Two steel box arms, 80 mm high, 40 mm wide and 2 mm in the wall, carry the weapon of a combat robot. Each arm needs an end piece at both ends that joins it to the body at the rear and to the gearbox under the discs at the front. From the arm's centre line, both neighbours offer M6 fixings 33 mm to either side, at heights of -45, 0 and 45 mm. The body's front plate is 114 mm high. In a 10 g landing each arm brings a bending moment of 470 N m to the joint, tipping it up or down. The robot is used indoors. Four pieces a year.

The arm is steel and the joint has to pass bending, so the end piece is a plate of the same S355, laser cut and welded on, then painted with the arm.

It is 86 x 110 x 5 mm, which surrounds all six holes and stays inside the 114 mm front plate. The holes are 6.6 mm.

Under 470 N m the plate heels on its lower edge, and each top screw pulls 470,000 × 100 / 26,250 = 1.8 kN. That force acts 13 mm from the tube's side. Over a strip about 32 mm wide and 5 mm thick it makes 1,800 × 13 / 133 = 176 MPa, half the yield strength. The plate would bend before the tube does.

A 30 x 70 mm window saves weight. It is smaller than the tube's bore, so the whole tube end still lands on metal for welding.

CAD program (CadQuery, mm):

```python
"""Arm flange, drawn lying flat: its height runs along y, and the arm's centre line is the z axis. The arm is welded to the face at z = 0."""

import cadquery as cq

SIDES = (-1, 1)  # right, left
CLEAR = {3: 3.4, 4: 4.5, 5: 5.5, 6: 6.6, 8: 9, 10: 11}
FRAME_SCREW_Z = (-45, 0, 45)
PLATE_T = 10  # bulkheads, spine and gearbox plates
INNER_Y = 230  # inner face of the inner bulkheads
INNER_MID = INNER_Y + PLATE_T / 2
ARM_Y = 202
ARM_W = 40
ARM_H = 80
FLANGE_W, FLANGE_H, FLANGE_T = 86, 110, 5
ARM_BOLT_Y = INNER_MID - ARM_Y
ARM_BOLTS = [(u * ARM_BOLT_Y, z) for u in SIDES for z in FRAME_SCREW_Z]


window = (
    cq.Workplane("XY")
    .rect(ARM_W - 10, ARM_H - 10)
    .extrude(FLANGE_T)
    .edges("|Z")
    .fillet(5)
)

flange = (
    cq.Workplane("XY")
    .rect(FLANGE_W, FLANGE_H)
    .extrude(FLANGE_T)
    .edges("|Z")
    .fillet(8)
    .cut(window)
)

bolt_holes = (
    cq.Workplane("XY")
    .pushPoints(ARM_BOLTS)
    .circle(CLEAR[6] / 2)
    .extrude(FLANGE_T)
)

result = flange.cut(bolt_holes)
```
